Each blade of a drone's propeller folds by hand on a pivot between a hub plate below and a strap above. Design the pivot's journal.

- Hub: aluminium, with a 12 mm bore 4 mm deep round an 8.4 mm bolt hole.
- Strap: aluminium, 4 mm thick, with a 12 mm hole.
- Blade: nylon root 14 mm thick with a 16.2 mm bore.
- A 1 mm friction washer lies on each side of the root. A disc spring above them must work in a height of 1.2 mm.
- An M8 bolt clamps hub and strap together. It must neither carry the blade's pull nor squeeze the blade.
- Pull: 7 kN at top speed, square to the axis.
- Rain, dust and farm chemicals; no grease.

The yearly need is 24,000.

Two jobs are kept apart here: the bush carries the pull and the bolt only clamps.

The middle is 16 mm across and 17.2 mm long, which is two washers, the root and the spring's 1.2 mm. Its shoulders hold hub and strap at that distance, so bolt torque cannot change the blade's friction. On the nylon, 7 kN over 16 × 14 mm is 31 MPa.

Spigots of 11.97 mm enter the hub by 3.5 mm and the strap by 3.7 mm. The blade sits nearer the hub, which takes about 3.7 kN. That is 63 MPa of shear in the spigot round its 8.2 mm bore, and 104 MPa of bearing on the hub, over the 3 mm behind the chamfer.

304 stainless carries this without hardening and runs dry against nylon without rusting. Every surface is round, so it is turned from bar and passivated. Chamfers lead both spigots in.

The upper spigot ends 0.3 mm below the strap's top, so that the bolt's washer always grips the strap. If it were flush, a strap even 0.05 mm thin would let the washer land on the bush, and the strap would stay loose. The strap's share of the pull, 3.3 kN, then bears on the 3.4 mm below the chamfer at 81 MPa, still less than on the hub.

The model, in CadQuery:

```python
"""Blade bush."""

import cadquery as cq

LEAD_IN = 0.5
DOWEL_PRESS = 0.03
STRAP_T = 4
BLADE_ROOT_T = 14
WASHER_T = 1
BUSH_D, BUSH_SPIGOT, BUSH_IN, BUSH_BORE = 16, 12, 3.5, 8.2  # spigots in hub and strap take the blade's pull, 7 kN at most; the bolt only clamps
BLADE_SPRING_ROOM = 1.2
BUSH_L = 2 * WASHER_T + BLADE_ROOT_T + BLADE_SPRING_ROOM
BUSH_SHORT = 0.3  # the upper spigot ends so far below the strap's top, so that the bolt's washer grips the strap

BUSH_FIT = (BUSH_SPIGOT - DOWEL_PRESS) / 2

spigots = (
    cq.Workplane("XY", origin=(0, 0, -BUSH_IN))
    .circle(BUSH_FIT)
    .extrude(BUSH_IN + BUSH_L + STRAP_T - BUSH_SHORT)
    .faces(">Z").edges().chamfer(0.3)
    .faces("<Z").edges().chamfer(LEAD_IN)
)

bush = (
    cq.Workplane("XY")
    .circle(BUSH_D / 2)
    .extrude(BUSH_L)
    .union(spigots)
    .faces(">Z").workplane(origin=(0, 0, 0))
    .hole(BUSH_BORE)
)

result = bush
```
